- A wire rack with three trays slides into a round steriliser chamber. This part ends its travel before the middle tray strikes a temperature probe.
- Datum: the chamber's axis and the middle of the rack's rear hoop, with the rack fully in.
- The hoop is 3 mm stainless 304 wire. Its top and bottom sides run straight, 100 mm above and below the axis, for 60 mm to either side. Its ends are butt-welded in the bottom side, 20 mm right of the axis.
- Behind the hoop: the trays end at 49 mm. The probe, 4 mm thick, lies on the axis with its tip at 83 mm. The chamber's end is dished to 400 mm inside radius, with its crown at 105 mm.
- A tray stop already stands 20 mm left of the axis.
- The rack may also go in turned by 90°.
- Load: a hand's push on the rack with 4 kg in it.
- 3,000 a year, in steam at 134 °C and vacuum, and washed often.

The dished end is fixed and broad, so the stop reaches back and touches that. It is a staple of 3 mm wire whose two rounded corners meet the dish. The dish is round, so the stop works the same with the rack turned by 90°.

The crossbar's centre lies 92 mm behind the hoop, which is past the probe's tip. It therefore stands 20 mm to the right of the axis and clears the probe's stem by 16.5 mm. The trays stay 34 mm short of the tip.

The legs are 194 mm apart between centres. They lie against the inner side of the hoop's top and bottom wires, where they are resistance welded, and run 2 mm past the hoop's middle. The lower leg crosses the hoop's butt weld, so that is dressed flush first.

Wire of the hoop's own grade and size welds evenly and stands the steam. The bends have 3.5 mm inside radius, more than one wire diameter. Polishing makes the staple easy to wash.

The part in build123d (millimetres):

```python
"""Rack stop.

The origin is the middle of the crossbar, 92 mm behind the rear hoop and 20 mm right of the chamber's axis.
x points along the legs to the hoop, y down and z to the right. Places named _Y count back from the cabinet's front.
"""

from math import sqrt
from build123d import *

BORE_R = 123.5
SHELL_Y = (6, 400)
SKIRT, KNUCKLE, CROWN = 12, 25, 400  # dished end
CROWN_Z = SKIRT - sqrt((CROWN - KNUCKLE) ** 2 - (BORE_R - KNUCKLE) ** 2)
WIRE_D = 3
HOOP_HALF = 100
HOOP_Y = (12, 345)
WIRE_BEND = 5
SET_DOWN = 0.04  # crossed wires sink into each other as they are welded
BACKSTOP_W = 2 * (HOOP_HALF - WIRE_D + SET_DOWN)
STAPLE_X = 20  # backstop and rack stop stand to either side of the probe
RACK_STOP_Y = SHELL_Y[1] + CROWN_Z + WIRE_BEND + sqrt((CROWN - WIRE_D / 2 - WIRE_BEND) ** 2 - STAPLE_X ** 2 - (BACKSTOP_W / 2 - WIRE_BEND) ** 2)
RACK_STOP_LEG = RACK_STOP_Y - HOOP_Y[1] + 2
CUT = Mode.SUBTRACT


def staple_path(span, leg):
    return FilletPolyline((leg, -span / 2), (0, -span / 2), (0, span / 2), (leg, span / 2), radius=WIRE_BEND).wire()


path = staple_path(BACKSTOP_W, RACK_STOP_LEG)
d = WIRE_D
wall = 0

with BuildPart() as wire:
    with BuildSketch(Plane(path @ 0, z_dir=path % 0)):
        Circle(d / 2)
        if wall:
            Circle(d / 2 - wall, mode=CUT)
    sweep(path=path)

result = wire.part
```
